Between a servo motor's stator housing and its rear shield we need a 60 mm long body, 180 mm square, that encloses a 124 mm brake and carries the power connector's box. Each neighbour enters it with a 165.93 mm spigot, 7 mm long, that has an O-ring. Places are from the shaft's axis, seen from the rear, with x to the right and y up. Four M6 screws pass right through, at (49.5, 81) and at each quarter turn from there, and a 4 mm pin, 10 mm long, stands 3 mm out of each end at (49.5, 72). The heads of the motor's four M12 mounting bolts, on a 200 mm circle, must pass its corners.

The box sits at mid-length on top. Its foot is 67 x 59 mm and its M4 screws are on 54 x 46 mm. Its 2 mm gasket, 64.2 x 56.2 mm, lies in a 0.8 mm recess in the box and should be squeezed to 1.5 mm. Three phase leads come up through a grommet made for a 12 mm hole in a 2 mm panel, and an earth lead needs an M4 screw beside it. Coolant must stay out.

With one section along its whole length, this body suits an extrusion in 6063-T6. It is bored straight through at 166 mm, so both spigots meet the same bore, and 1 mm chamfers lead the O-rings in. That leaves 21 mm round the brake for the leads.

An extruded flat is not true enough to seal on. I mill a seat 0.7 mm deep, 64.5 x 56.5 mm, which with the box's 0.8 mm gives the 1.5 mm for the gasket. The flat outside the seat stays free of paint, so the box's foot lands on bare metal and is earthed.

The wall under the box is too thick for the grommet. A 20 mm pocket, 5.2 mm deep, thins it to about 2 mm round the 12 mm hole. The box's threads are blind and stop short of the bore. The pin holes are reamed 8 mm deep, and the screw holes are opened to 6.6 mm.

The part in CadQuery (millimetres):

```python
"""Brake housing. z runs along the shaft's axis, from 0 at the stator housing's end toward the rear; y is up."""

import math
import cadquery as cq

FRAME = 180
HALF = FRAME / 2
FLANGE_T = 17
HOUSING_L = 106
BRAKE_HOUSING_L = 60
BRAKE_HOUSING_AT = FLANGE_T + HOUSING_L
CLEAR = {3: 3.4, 4: 4.5, 5: 5.5, 6: 6.6}  # clearance holes
PITCH = {3: 0.5, 4: 0.7, 5: 0.8, 6: 1, 8: 1.25}
TAP_DRILL = {3: 2.5, 4: 3.3, 5: 4.2, 6: 5, 8: 6.8}
SPIGOT_D = 166
TIE_ALONG, TIE_OUT = 49.5, 81  # the four screws that tie the body, in a pinwheel
DOWEL_OUT = 72
DOWEL_D = 4
DOWEL_L = 10
DOWEL_PROUD = 3
PAD_HALF, LUG_FROM, LUG_TO, RIB_TO = 36, 42.5, 57, 46.5  # middle flat, a groove each side, then a screw lug on one side and a rib on the other
RELIEF_R = 6  # in the hollow corners, which clear the heads of the mounting bolts
TUBE_R = 86
FLUTES, FLUTE_W = (25, 31.5), 3  # cooling flutes of the sides and the underside
BOX_W = 64.5
BOX_L = 56.5
BOX_AT = 153
GASKET_CORNER = 6
GASKET_SEAT = 0.7
BOX_SCREWS = (54, 46)
BOX_THREAD = 8.3
WIRE_HOLE = 12
WIRE_POCKET = 20
WIRE_POCKET_DEEP = 5.2
EARTH_X = 23.5


def polar(r, angle):
    return r * math.cos(math.radians(angle)), r * math.sin(math.radians(angle))


def turned(point, angle):
    c, s = polar(1, angle)
    return (point[0] * c - point[1] * s, point[0] * s + point[1] * c, *point[2:])


def square_of(w, h=None):
    return [(i * w / 2, j * (h or w) / 2) for i, j in ((1, 1), (-1, 1), (-1, -1), (1, -1))]


def slope(length, degrees):
    return length * math.tan(math.radians(degrees))


def outline(corners):
    """A wire through corners (x, y, radius), each rounded."""
    wire = cq.Wire.makePolygon([cq.Vector(*c[:2]) for c in corners], close=True)
    for size in sorted({c[2] for c in corners}):
        spots = [c[:2] for c in corners if c[2] == size]
        picked = [v for v in wire.Vertices() if any(math.dist(v.toTuple()[:2], s) < 1e-4 for s in spots)]
        wire = wire.fillet2D(size, picked)
    return wire


def revolved(corners):
    """Half a section (r, z), revolved about z."""
    return cq.Workplane("XZ").polyline(corners).close().revolve(360, (0, 0, 0), (0, 1, 0))


def drill_depth(d, thread):
    """Full-diameter depth of a blind hole under a thread of that length."""
    return thread + 2 * PITCH[d]


def tapped_hole(d, thread):
    """A blind tapped hole that enters at z = 0 and runs to -z, with its drill point."""
    r, deep = TAP_DRILL[d] / 2, drill_depth(d, thread)
    return revolved([(0, 0), (d / 2, 0), (d / 2, -thread), (r, -thread), (r, -deep), (0, -deep - slope(r, 31))])


def drilled_hole(d, deep):
    """A blind hole that enters at z = 0 and runs to -z, with its drill point."""
    return revolved([(0, 0), (d / 2, 0), (d / 2, -deep), (0, -deep - slope(d / 2, 31))])


TIES = [turned((TIE_ALONG, TIE_OUT), a) for a in range(0, 360, 90)]
DOWEL = (TIE_ALONG, DOWEL_OUT)


def hollow_corner():
    """From the rib of one side down to the tube, and across to the lug of the next side."""
    r = TUBE_R + 1
    return [(-RIB_TO, math.sqrt(r * r - RIB_TO**2), RELIEF_R), (-math.sqrt(r * r - LUG_TO**2), LUG_TO, RELIEF_R)]


def housing_profile():
    """Four flats between grooves, four screw lugs in a pinwheel. The top has no flutes: the box seals on it."""
    def groove(a, b, r):
        return [(a, HALF, r), (a, math.sqrt(TUBE_R**2 - a * a), r), (b, math.sqrt(TUBE_R**2 - b * b), r), (b, HALF, r)]

    corners = []
    for angle in range(0, 360, 90):
        flutes = [c for x in FLUTES for c in groove(x - FLUTE_W / 2, x + FLUTE_W / 2, 0.8)] if angle else []
        half = [*flutes, *groove(PAD_HALF, LUG_FROM, 1.2)]
        side = [(LUG_TO, HALF, 2), *half[::-1], *[(-x, y, r) for x, y, r in half], (-RIB_TO, HALF, 2), *hollow_corner()]
        corners += [turned(c, angle) for c in side]
    return outline(corners)


BRAKE_HOUSING_CUT = [(SPIGOT_D / 2 + 1, 0), (SPIGOT_D / 2, 1), (SPIGOT_D / 2, BRAKE_HOUSING_L - 1), (SPIGOT_D / 2 + 1, BRAKE_HOUSING_L)]
BOX_MID = BOX_AT - BRAKE_HOUSING_AT

top = cq.Plane(origin=(0, HALF, BOX_MID), xDir=(-1, 0, 0), normal=(0, 1, 0))
dowel_hole = drilled_hole(DOWEL_D, DOWEL_L - DOWEL_PROUD + 1)  # reamed
box_screw_hole = tapped_hole(4, BOX_THREAD).val()
gasket = cq.Sketch().rect(BOX_W, BOX_L).vertices().fillet(GASKET_CORNER)

housing = (
    cq.Workplane("XY")
    .add(housing_profile())
    .toPending()
    .pushPoints(TIES)
    .circle(CLEAR[6] / 2)
    .extrude(BRAKE_HOUSING_L)
    .cut(revolved([(0, 0), *BRAKE_HOUSING_CUT, (0, BRAKE_HOUSING_L)]))
    .cut(dowel_hole.rotate((0, 0, 0), (1, 0, 0), 180).translate((*DOWEL, 0)))
    .cut(dowel_hole.translate((*DOWEL, BRAKE_HOUSING_L)))
)
housing = (
    housing.copyWorkplane(cq.Workplane(top))
    .placeSketch(gasket)
    .cutBlind(-GASKET_SEAT)
    .pushPoints([(0, 0)])
    .cboreHole(WIRE_HOLE, WIRE_POCKET, WIRE_POCKET_DEEP, depth=15)  # way for the leads
    .pushPoints([(EARTH_X, 0)])
    .hole(4, depth=15)  # M4 earth screw
    .pushPoints(square_of(*BOX_SCREWS))
    .cutEach(lambda loc: box_screw_hole.moved(loc), True)
)

result = housing
```
